Across the tail of a crane's boom, this part ties two side plates together and stops what slides. The plates stand 148 mm apart. Heights are from the tilt axis, and sideways sizes from the middle. M6 screws enter from each side at -95, 20 and 125. A top cover at 170 takes M4 screws at ±30, and a bottom cover at -125 takes M6 at ±40. A belt 40 mm wide passes through, its runs between 87 and 147. One M8 rubber buffer at height 66 stops the telescope, and two at ±52, height 153, stop the weights. M12 sensors sit in the middle at 159.5 and -88. The drive can push with 2.4 kN. Weight at the tail is unwelcome. 20 a year.

Every feature but the edge threads goes straight through, so the part is laser-cut from plate and drilled in a jig. A thickness of 12 mm leaves 3 mm beside each M6 edge thread and gives the buffers' M8 studs their full 11 mm of grip.

The belt's slot is 48 x 67 mm: 4 clear at each side, 5 under the lower run and about 2 over the upper one. Below it, a window of 104 x 114 mm takes out nearly 0.4 kg.

Between slot and window a strip 38 high remains, and the telescope's buffer sits in it. The plate is held only at its side edges, so as a simple beam over 148 mm the strip takes 2.4 kN × 148 / 4 = 89 N m. Less the 8 mm hole its modulus is 720 mm³, which gives 123 MPa, about half the yield of 6061-T6. The window's corners have 11 mm radii, and the plate is anodised.

The model, in FreeCAD:

```python
"""Bulkhead. Stands across the tube's end, and carries the buffers and limit sensors of both ends of travel."""

import FreeCAD as App
import Part
from FreeCAD import Vector

WIDTH = {1: 148, 2: 122, 3: 96, 4: 70}
BOTTOM = {1: -125, 2: -101, 3: -79, 4: -57}
MAIN_W = 40
TAIL_TOP = 170
BULKHEAD_T = 12
BULKHEAD_SCREW_ZS, TAIL_COVER_Y = (-95, 20, 125), 50
CARRIAGE_BUFFER = (52, 153)
SECTION_BUFFER_Z = 66
SENSOR_ZS = (159.5, -88)
GUARD_RAIL_SCREW = 40
PITCH = {3: 0.5, 4: 0.7, 5: 0.8, 6: 1, 8: 1.25, 10: 1.5, 12: 1.75, 16: 2, 24: 3}
EAST = (1, 0, 0)
UP = (0, 0, 1)
DOWN = (0, 0, -1)


def slab(y0, y1, z0, z1, thick, r=0):
    """A block from x = 0 to thick; r rounds its edges along x."""
    block = Part.makeBox(thick, y1 - y0, z1 - z0, Vector(0, y0, z0))
    if r:
        block = block.makeFillet(r, [e for e in block.Edges if abs(e.CenterOfMass.x - thick / 2) < 1e-6])
    return block


def drill(shape, d, points, way, depth):
    """Holes from points along way."""
    for p in points:
        shape = shape.cut(Part.makeCylinder(d / 2, depth, Vector(*p), Vector(*way)))
    return shape


def tap(shape, m, points, way, depth):
    """Blind threads, with the core drill's run-out under them."""
    shape = drill(shape, m, points, way, depth)
    return drill(shape, round(m - PITCH[m], 1), points, way, depth + 2.5 * PITCH[m])


def cross_plate():
    shape = slab(-WIDTH[1] / 2, WIDTH[1] / 2, BOTTOM[1], TAIL_TOP, BULKHEAD_T)
    for s in (-1, 1):
        shape = tap(shape, 6, [(BULKHEAD_T / 2, s * WIDTH[1] / 2, z) for z in BULKHEAD_SCREW_ZS], (0, -s, 0), 13)
    shape = tap(shape, 4, [(BULKHEAD_T / 2, s * (TAIL_COVER_Y - 20), TAIL_TOP) for s in (-1, 1)], DOWN, 10)
    return tap(shape, 6, [(BULKHEAD_T / 2, s * GUARD_RAIL_SCREW, BOTTOM[1]) for s in (-1, 1)], UP, 14)


plate = cross_plate()
plate = plate.cut(slab(-MAIN_W / 2 - 4, MAIN_W / 2 + 4, 82, 149, BULKHEAD_T, 4))
plate = drill(plate, 8, [(0, s * CARRIAGE_BUFFER[0], CARRIAGE_BUFFER[1]) for s in (-1, 1)] + [(0, 0, SECTION_BUFFER_Z)], EAST, BULKHEAD_T)
plate = drill(plate, 12, [(0, 0, z) for z in SENSOR_ZS], EAST, BULKHEAD_T)
plate = plate.cut(slab(-52, 52, -70, 44, BULKHEAD_T, 11))

result = plate
Part.show(result)
```
